Design the ring that closes the top of a robot's column and takes the plate above it. Datum is the column's axis, x and y square to its main faces.

Below is the column wall, 8 mm thick, an octagon 540 mm across flats with main faces 330 mm wide. Above lies a flat plate held by eight M16 screws at (±240, ±152) and (±152, ±240); they reach 21 mm below its underside. The robot's turning drive hangs from that plate and is lowered through your ring as one unit; its farthest corner is 252 mm from the axis.

The joint carries a tilting moment of about 4 kN m. If the robot runs into its end stop, it also carries 18 kN m of twist. We build 60 a year.

The drive decides the opening. A 510 mm round bore passes its 252 mm corner with 3 mm to spare and still leaves 15 mm of ring at the flats, more than the 8 mm wall it stands on.

The outline follows the wall's octagon, with its corners rounded to 24 mm. The corners are where the ring is wide, and there the eight M16 threads have 21 mm of metal between hole and bore. In an overrun each screw sees 18,000 / (8 × 0.284) = 7.9 kN sideways, which a tightened M16 holds by friction.

It is laser-cut from 20 mm S235, which welds readily to the wall, and finished to 19 mm so that the plate above lies flat. The top face gets its 0.5 mm cut after welding, because the weld pulls the ring out of flat. The finished 19 mm gives the M16 screws a thread longer than their diameter.

CAD program (OpenSCAD, mm):

```openscad
// Pedestal flange.

$fn = 360;

PLATE = 20;
GRINDING = 0.5;  // off each face of the ring, to make it flat
TOP_T = PLATE - 2 * GRINDING;
PEDESTAL_W = 540;
PEDESTAL_FACE = 330;
PEDESTAL_BEND = 16;
PEDESTAL_WALL = 8;
TOP_BOLTS = [for (p = [[240, 152], [152, 240]], a = [-1, 1], b = [-1, 1]) [a * p.x, b * p.y]];
eps = 0.01;

function both_sides(half) =
    concat(half, [for (i = [len(half) - 1 : -1 : 0]) [half[i].x, -half[i].y]]);

module outline(points, radius) {
    offset(r = radius)
        offset(delta = -radius)
            polygon(points);
}

module drill(points, d, depth) {
    for (p = points)
        translate([p.x, p.y, -depth - eps])
            cylinder(d = d, h = depth + 2 * eps);
}

module octagon() {
    a = PEDESTAL_W / 2;
    b = PEDESTAL_FACE / 2;
    outline(both_sides([[a, b], [b, a], [-b, a], [-a, b]]), PEDESTAL_BEND + PEDESTAL_WALL);
}

difference() {
    linear_extrude(TOP_T)
        octagon();
    translate([0, 0, -eps])
        cylinder(d = PEDESTAL_W - 30, h = TOP_T + 2 * eps);
    translate([0, 0, TOP_T])
        drill(TOP_BOLTS, 16, TOP_T);
}
```
